- Locks both ends of an open toothed belt to the moving carriage of a linear actuator.
- It sits in a steel channel 66 mm long. Measure across from the channel wall on which the belt's back lies, along from the middle, and up from the floor.
- The opposite wall is at 6.96 mm. Headroom is 16.2 mm.
- Belt: S3M, 3 mm pitch, 15 mm wide, 0.95 mm from back to tooth root, teeth 1.14 mm high. Its ends lie 12 mm either side of the middle, with the first teeth centred at 13.5 mm.
- Between the ends a boss stands 1.16 mm off the wall, 17 mm long at its face and 21.6 mm at its filleted root. Two M4 screws come through it at ±5.5 mm, 7.2 mm up, and reach 4.7 mm past its face.
- Worst pull on one end: 350 N, rising and falling with every start and stop. The belt's back should be squeezed by about 0.2 mm.
- 1,500 a year.

The 350 N must pass through belt teeth, so I use all the length there is: seven S3M grooves at each end, from 12 to 33 mm. Each tooth takes 350/7 = 50 N, or 50/(15 × 1.14) = 2.9 MPa on its flank.

The squeeze should not depend on how hard someone turns the screws. A shallow relief in the middle, 0.41 mm deep and 23 mm long, lets the clamp land on the boss. Its toothed face then stops 0.75 mm from the wall, which presses the 0.95 mm belt back by 0.2 mm.

The clamp is 5.7 mm thick, 0.5 mm short of the opposite wall, and 15.4 mm high to cover the belt's width. The M4 threads run right through, 5.3 mm at the relief.

It is milled from 6061 flat bar, with a cutter ground to the S3M form for the grooves, whose corners are rounded to spare the belt.

CAD program (build123d, mm):

```python
"""Belt clamp. Seven S3M grooves for each end of the belt.

x = 0 is the channel's middle; the wall behind the belt lies at y = -8.96, and the channel's floor at z = 22.8.
"""

import math
from build123d import *

PITCH = 3
TEETH = 18
BELT_W = 15
BELT_Z = 30.5
TOOTH_W = 1.95
CORD_DEPTH = 0.38
GAP_R, GAP_DEPTH, MOUTH_R, FLOOR_R = TOOTH_W + 0.05, 1.15, 0.35, 0.3  # the S3M groove
LEAD = PITCH * TEETH
PITCH_R = LEAD / math.tau
LAND_R = PITCH_R - CORD_DEPTH
GRIP_L = 66
GRIP_POST = -2
GRIP_FLOOR = BELT_Z - BELT_W / 2 - 0.2
CLAMP_H, CLAMP_BACK, CLAMP_SCREW, CLAMP_FREE = 15.4, GRIP_POST - 0.5, (5.5, 30), 24
BOSS_Y = -7.8
FAR = (0, 1, 0)
UNDER = (Align.CENTER, Align.CENTER, Align.MAX)
BOTH = (-1, 1)


def clamp_screws(y):
    return [(side * CLAMP_SCREW[0], y, CLAMP_SCREW[1]) for side in BOTH]


GROOVES = [side * (CLAMP_FREE + PITCH) / 2 + side * k * PITCH for side in BOTH for k in range((GRIP_L - CLAMP_FREE) // (2 * PITCH))]


def box(u0, u1, v0, v1, r=0):
    return [(u0, v0, r), (u1, v0, r), (u1, v1, r), (u0, v1, r)]


CLAMP_RELIEF = box(0.5 - CLAMP_FREE / 2, CLAMP_FREE / 2 - 0.5, -PITCH_R, BOSS_Y)


def outline(corners, plane=Plane.XY):
    """A sketch through the corners, each rounded by its radius."""
    with BuildSketch(plane) as sketch:
        Polygon(*[corner[:2] for corner in corners], align=None)
        for u, v, *radius in corners:
            if any(radius):
                fillet(sketch.vertices().sort_by_distance((u, v, 0))[0], radius[0])
    return sketch.sketch


def bore(points, out, d, depth, lead=0):
    """Flat-bottomed holes into the face that looks along out, with a chamfer at the mouth."""
    with Locations(*[Plane(point, z_dir=out) for point in points]):
        Cylinder(d / 2, depth, align=UNDER, mode=Mode.SUBTRACT)
        if lead:
            Cone(d / 2, d / 2 + lead, lead, align=UNDER, mode=Mode.SUBTRACT)


def belt_groove():
    """One S3M groove; its floor lies toward -x, and x = 0 is the belt's pitch line."""
    with BuildSketch() as groove:
        Rectangle(2 * (CORD_DEPTH + GAP_DEPTH), PITCH)
        for side in BOTH:
            with Locations((0, side * TOOTH_W / 2)):
                Circle(GAP_R, mode=Mode.INTERSECT)
        fillet(groove.vertices().group_by(Axis.X)[0], FLOOR_R)
    return groove.sketch


with BuildPart() as clamp:
    with BuildSketch(Plane.XY.offset(GRIP_FLOOR)) as plan:
        add(outline(box(-GRIP_L / 2, GRIP_L / 2, -LAND_R, CLAMP_BACK)))
        with Locations(*[(x, -PITCH_R) for x in GROOVES]):
            add(belt_groove(), rotation=-90, mode=Mode.SUBTRACT)
        fillet(plan.vertices().group_by(Axis.Y)[0].sort_by(Axis.X)[1:-1], MOUTH_R)
        add(outline(CLAMP_RELIEF), mode=Mode.SUBTRACT)
    extrude(amount=CLAMP_H)
    bore(clamp_screws(CLAMP_BACK), FAR, 4, LAND_R)

result = clamp.part
```
